- Slides on the outside of a polished stainless tube, 17.6 mm in diameter, and keeps a ring-shaped magnet stack from touching it.
- Housing: an aluminium seat 20 mm in diameter and 3.5 mm long. A web with an 18.4 mm bore closes one end, a steel yoke with an 18.2 mm bore the other.
- That yoke has only 0.3 mm a side to the tube, and other fits use up to 0.08 mm of it. The yoke must never rub.
- Magnetism pulls the stack sideways with an estimated 40 N, shared by two of these parts.
- Speed up to 350 mm/s over a 100 mm stroke, lightly greased, −10 to 60 °C.
- 6,000 are needed each year.

Low friction against polished steel and a repeatable wall are what count here. Acetal gives the first, and injection moulding gives the second at this volume.

The ring is 20 mm outside, 17.7 inside and 3 mm wide. Its 1.15 mm wall sits in a 1.2 mm space between seat and tube, so the play is 0.05 mm a side. Added to the 0.08 mm of the other fits, that leaves about 0.17 mm under the yoke for tolerances and wear.

A 1 mm split lets the ring spring into its seat, and gives it room to grow when warm without gripping the tube. The wall alone then sets the play. The 3 mm width leaves 0.5 mm of end play in the seat.

The load is light: 20 N over 17.7 × 3 mm is 0.4 MPa. The section is a plain rectangle that leaves the mould straight.

The model, in CadQuery:

```python
"""Outer wear ring."""

import cadquery as cq

tube_d = 17.6
band_w, band_gap, band_play = 3, 1, 0.1  # split rings spring onto their seats, so their wall sets the play
band_seat = 20


def make_ring(outside, inside, thick):
    return (
        cq.Workplane("XY")
        .circle(outside / 2)
        .extrude(thick)
        .faces(">Z")
        .workplane()
        .hole(inside)
    )


outside = band_seat
inside = tube_d + band_play

gap = cq.Workplane("XY").box(outside, band_gap, band_w, centered=(False, True, False))

result = make_ring(outside, inside, band_w).cut(gap)
```
